Inside a robot's wrist this pinion drives the gear train of the last axis. Zero is the front face of its front bearing; positive is toward the motor. It meshes with a wheel of 56 teeth, module 2, 20° pressure angle, whose teeth lie from −23 to −9 at a centre distance of 84 mm. The housing leaves a pocket 63 mm across, from −26 to −2. Two ball bearings 20 x 42 x 12 stand at 0 to 12 and 39 to 51, with a loose spacer between their inner rings and a circlip 20 x 1.2 behind the second. A lip seal for a 20 mm shaft follows at 55.5 to 62.5. From 67 to 98 a coupling with an 18 mm bore and a key 6 x 6 x 25 goes on. Torque 7 N m, 20 at peak, reversing, up to 5,800 rpm, in oil. Play must be very small. 1,000 a year.

Module and centre distance leave 2 × 84 / 2 − 56 = 28 teeth, 60 mm over their tips, which clears the pocket by 1.5 mm all round. They are 16 mm wide and overlap the wheel by 1 mm at each end.

Teeth and shaft are one piece of 16MnCr5, so no joint adds play. After hobbing and case-hardening the teeth are ground, and made only 0.02 mm thin.

At peak the tooth force is 20 / 0.028 = 714 N. The teeth overhang the front bearing's middle by 22 mm, so that bearing carries about 1.2 kN.

Behind the teeth a 26 mm collar stops the first bearing. One 20 mm journal then serves both bearings and the seal, with a 1.3 mm groove for the circlip at 51. The tail steps down to 18 mm, so bearings and seal pass over it freely, and takes the keyway. It is 0.02 mm over size for a coupling that goes on warm.

The model, in FreeCAD:

```python
"""A6 pinion. z runs toward the motor from the wrist's centre; the brief's zero, the front bearing's front face, lies at z = 380."""

import math
import FreeCAD as App
import Part
from FreeCAD import Vector

FOREARM = 1200
TIGHT = 0.02
SEAT = 0.01
LEAD = 0.5  # lead-in chamfers
KEY_DEPTH = 3.5  # DIN 6885, in the shaft, for a key 6 wide
FINE = 0.02  # off each tooth; the wrist's teeth are ground after hardening and matched in sets

MODULE, TEETH, WIDTH = 2, 28, 16
PITCH_R = MODULE * TEETH / 2
TIP_R = MODULE * (TEETH + 2) / 2

NOSE = -757
PLATE_Y = (378, FOREARM + NOSE)
WHEEL_Y = 357  # the wheel's front face
COUPLING_Y = PLATE_Y[1] + 4
PINION_TAIL = COUPLING_Y + 31
PINION_BEARINGS = (PLATE_Y[0] + 2, PLATE_Y[1] - 24)
START = WHEEL_Y - 1  # z from the wrist's centre
PINION_KEY = (18, 6, 25, PINION_TAIL - 15)  # the shaft's diameter, the key's width and length, and its middle along z
PINION_GROOVE = (19, PINION_BEARINGS[1] + 12, 1.3)


def polar(r, angle):
    return Vector(r * math.cos(math.radians(angle)), r * math.sin(math.radians(angle)), START)


def turn():
    """The turned piece, with a lead-in on each outer edge."""
    end = START + WIDTH
    collar, seat, tail = 26 / 2, (20 + SEAT) / 2, (18 + TIGHT) / 2
    profile = [
        (0, START),
        (TIP_R - LEAD, START),
        (TIP_R, START + LEAD),
        (TIP_R, end - LEAD),
        (TIP_R - LEAD, end),
        (collar, end),
        (collar, PINION_BEARINGS[0] - LEAD),
        (collar - LEAD, PINION_BEARINGS[0]),
        (seat, PINION_BEARINGS[0]),
        (seat, COUPLING_Y - LEAD),
        (seat - LEAD, COUPLING_Y),
        (tail, COUPLING_Y),
        (tail, PINION_TAIL - LEAD),
        (tail - LEAD, PINION_TAIL),
        (0, PINION_TAIL),
        (0, START),
    ]
    face = Part.Face(Part.makePolygon([Vector(r, 0, z) for r, z in profile]))
    solid = face.revolve(Vector(0, 0, 0), Vector(0, 0, 1), 360)
    # the seam lies in a gap between two teeth
    return solid.rotated(Vector(0, 0, 0), Vector(0, 0, 1), 180 / TEETH)


def groove(d, start, width):
    """The ring that cuts a groove round a shaft."""
    base = Vector(0, 0, start)
    return Part.makeCylinder(d, width, base).cut(Part.makeCylinder(d / 2, width, base))


def flank(r):
    """Half the angle that an involute tooth of 20 degrees fills at radius r."""
    base = PITCH_R * math.cos(math.radians(20))
    involute = lambda a: math.tan(a) - a
    return math.degrees((math.pi / 2 - FINE / MODULE) / TEETH + involute(math.radians(20)) - involute(math.acos(min(base / r, 1))))


def spline(points):
    curve = Part.BSplineCurve()
    curve.interpolate(points)
    return curve.toShape()


def hob():
    """The gaps of the spur gear; a tooth points along +x."""
    root, pitch = PITCH_R - 1.25 * MODULE, 360 / TEETH
    foot = PITCH_R * math.cos(math.radians(20))
    radii = [foot + (TIP_R + 0.2 - foot) * f for f in (0, 0.15, 0.4, 0.7, 1)]
    side = lambda k, s: [polar(r, k * pitch + s * flank(r)) for r in radii]
    edges = []
    for k in range(TEETH):
        rising, falling, following = side(k, -1), side(k, 1)[::-1], side((k + 1) % TEETH, -1)[0]
        floor = [
            falling[-1],
            polar(root, k * pitch + flank(foot)),
            polar(root, (k + 1) * pitch - flank(foot)),
            following,
        ]
        edges += [spline(rising), Part.makeLine(rising[-1], falling[0]), spline(falling)]
        edges += [Part.makeLine(a, b) for a, b in zip(floor, floor[1:])]
    teeth = Part.Face(Part.Wire(edges)).extrude(Vector(0, 0, WIDTH))
    return Part.makeCylinder(TIP_R + 2, WIDTH, Vector(0, 0, START)).cut(teeth)


def key_seat(d, width, length, at):
    """The keyway on the +x side of a shaft."""
    x, r = d / 2 - KEY_DEPTH, width / 2
    low, high = at - length / 2 + r, at + length / 2 - r
    slot = Part.Wire([
        Part.makeLine(Vector(x, r, low), Vector(x, r, high)),
        Part.Arc(Vector(x, r, high), Vector(x, 0, high + r), Vector(x, -r, high)).toShape(),
        Part.makeLine(Vector(x, -r, high), Vector(x, -r, low)),
        Part.Arc(Vector(x, -r, low), Vector(x, 0, low - r), Vector(x, r, low)).toShape(),
    ])
    return Part.Face(slot).extrude(Vector(width, 0, 0))


part = turn()
part = part.cut(groove(*PINION_GROOVE))
part = part.cut(hob())
part = part.cut(key_seat(*PINION_KEY))

result = part
Part.show(result)
```
